Design the moving plate that presses the books in a bench press. Its face must cover 250 x 210 mm and lie flat on a bed of 292 x 248 mm, within 0.3 mm at the corners. Datum: the face's centre, x along the 248 mm side.

The legs stand at x = ±130.5. Each has a vertical rib, 12 mm wide, whose face is at x = ±123.5; these ribs must keep the plate from turning against 12 N m over 85 mm of travel.

A spindle pushes down at the centre with 8 kN, and 16 kN in a hard pull. Its foot is 28 mm wide, domed to R20, and turns on a loose pad 29.3 mm across. Pad and foot stack to 12.2 mm and need 0.8 mm of end play and 1 degree of tilt. A 54 mm retainer closes them in at z = 26, with two M5 screws at y = ±21 that reach 8 mm down. Nothing may stand above z = 42.

Grease must not drip on the work. 1,000 a year.

The plate must stay flat while pushed at its centre. Grey iron, sand cast face down, gives ribs and boss in one piece; the face is then milled.

The face is 244 x 288 mm and the plate 9 mm thick. Alone it would bend about 0.37 mm at the ends under 8 kN, so four ribs fall from the boss to the corners. A rim 15 mm high stiffens the edge and catches drips.

The boss is 58 mm wide and flat at z = 26. Its socket is 13 mm deep, the 12.2 mm stack plus 0.8 mm of play, and leaves 13 mm of iron under the thrust. At 29.5 mm across it leaves room to tilt; the lugs' play sets the limit, about 1.4 degrees front to back. The M5 holes have 12 mm of thread.

A forked lug on each side takes the leg's rib. The notch is 15 mm wide and its tips reach x = ±128, so 4.5 mm engage and 2.5 mm or more stay clear of the leg.

The part in CadQuery (millimetres):

```python
"""Platen."""

import math
import cadquery as cq

DRAFT, STOCK, CORNER_R, BLEND_R, EDGE_R = 2, 2.5, 3, 2, 1.5
LEAN = math.tan(math.radians(DRAFT))
TAP_DRILL = {5: 4.2, 10: 8.5, 12: 10.2}
BASE_W = 336
GUIDE_W = 12
GUIDE_X = 123.5
GUIDE_PLAY = 1.5
PLATEN_L, PLATEN_W, PLATEN_T, RIM_H, RIM_T, RIM_SLOPE = 244, 288, 9, 15, 3.5, 12
BOSS_D, BOSS_H, RIB_T, RIB_H, RIB_SLOPE, FLOOR_R = 58, 26, 8, 27.5, 7, 2.5
LUG_X, LUG_W, LUG_H, LUG_STOCK, NOTCH_R = 128, 32, 8, 6, 3.5  # forked lugs that ride on the guides, tips and notch milled
SOCKET_D = 29.5
SOCKET_DEPTH = 13
SCREW_Y = 21
SCREW_D = 5
SCREW_THREAD = 12
SCREW_DRILL = 15
NOTCH_X, NOTCH_W = GUIDE_X - GUIDE_PLAY, GUIDE_W + 2 * GUIDE_PLAY
SCREWS = [(0, -SCREW_Y), (0, SCREW_Y)]


def platen_casting():
    """A rimmed plate with a boss, four falling ribs and two guide lugs."""
    reach = math.hypot(PLATEN_L, PLATEN_W) / 2 - RIM_T
    diagonal = math.degrees(math.atan2(PLATEN_W, PLATEN_L))

    plate = (
        cq.Workplane("XY", origin=(0, 0, -STOCK))
        .placeSketch(cq.Sketch().rect(PLATEN_L, PLATEN_W).vertices().fillet(EDGE_R))
        .extrude(RIM_H + STOCK, taper=DRAFT / 2)
    )
    tray = (
        cq.Workplane("XY", origin=(0, 0, RIM_H))
        .rect(PLATEN_L - 2 * RIM_T, PLATEN_W - 2 * RIM_T)
        .extrude(PLATEN_T - RIM_H, taper=RIM_SLOPE)
    )
    lugs = (
        cq.Workplane("XY", origin=(0, 0, -STOCK))
        .rect(2 * (LUG_X + LUG_STOCK), LUG_W)
        .extrude(LUG_H + STOCK, taper=DRAFT)
        .faces(">Z").edges("|X").fillet(EDGE_R)
    )

    bar = (
        cq.Workplane("XY", origin=(0, 0, PLATEN_T - 1))
        .rect(2 * reach, RIB_T)
        .extrude(BOSS_H, taper=RIB_SLOPE)
    )
    cross = bar.rotate((0, 0, 0), (0, 0, 1), diagonal).union(
        bar.rotate((0, 0, 0), (0, 0, 1), -diagonal)
    )
    fall = (
        cq.Workplane("XZ")
        .polyline([(0, 0), (reach - 1, 0), (reach - 1, RIM_H - 1), (0, RIB_H)])
        .close()
        .revolve(360, (0, 0), (0, 1))
    )
    boss = cq.Workplane(
        obj=cq.Solid.makeCone(BOSS_D / 2 + BOSS_H * LEAN, BOSS_D / 2 - STOCK * LEAN, BOSS_H + STOCK)
    )
    # the upright edges where the rib sides meet the boss
    ribs = (
        cross.intersect(fall)
        .union(boss)
        .edges()
        .filter(lambda e: RIB_T + 2 < e.Length() < BOSS_H and e.geomType() != "CIRCLE")
        .fillet(CORNER_R)
    )

    floor = cq.selectors.BoxSelector(
        (-PLATEN_L, -PLATEN_W, PLATEN_T - 0.1),
        (PLATEN_L, PLATEN_W, PLATEN_T + 0.1),
        boundingbox=True,
    )
    body = plate.cut(tray).union(ribs).edges(floor).fillet(FLOOR_R)

    def at_lug_root(edge):
        """Whether the edge lies where a lug meets the side of the plate."""
        c = edge.Center()
        return (
            abs(abs(c.x) - PLATEN_L / 2) < 0.5
            and abs(c.y) < LUG_W / 2 + 0.1
            and c.z < LUG_H + 0.1
        )

    return body.union(lugs).edges().filter(at_lug_root).fillet(BLEND_R)


envelope = cq.Workplane("XY").box(2 * LUG_X, BASE_W, BOSS_H, centered=(True, True, False))
notches = (
    cq.Workplane("XY")
    .pushPoints([(-NOTCH_X - NOTCH_W / 2, 0), (NOTCH_X + NOTCH_W / 2, 0)])
    .rect(NOTCH_W, NOTCH_W)
    .extrude(RIM_H)
    .edges("|Z").fillet(NOTCH_R)
)

platen = (
    platen_casting()
    .intersect(envelope)
    .cut(notches)
    .faces(">Z").workplane(origin=(0, 0, BOSS_H))
    .hole(SOCKET_D, SOCKET_DEPTH)
    .pushPoints(SCREWS).hole(SCREW_D, SCREW_THREAD)
    .pushPoints(SCREWS).hole(TAP_DRILL[SCREW_D], SCREW_DRILL)
)

result = platen
```
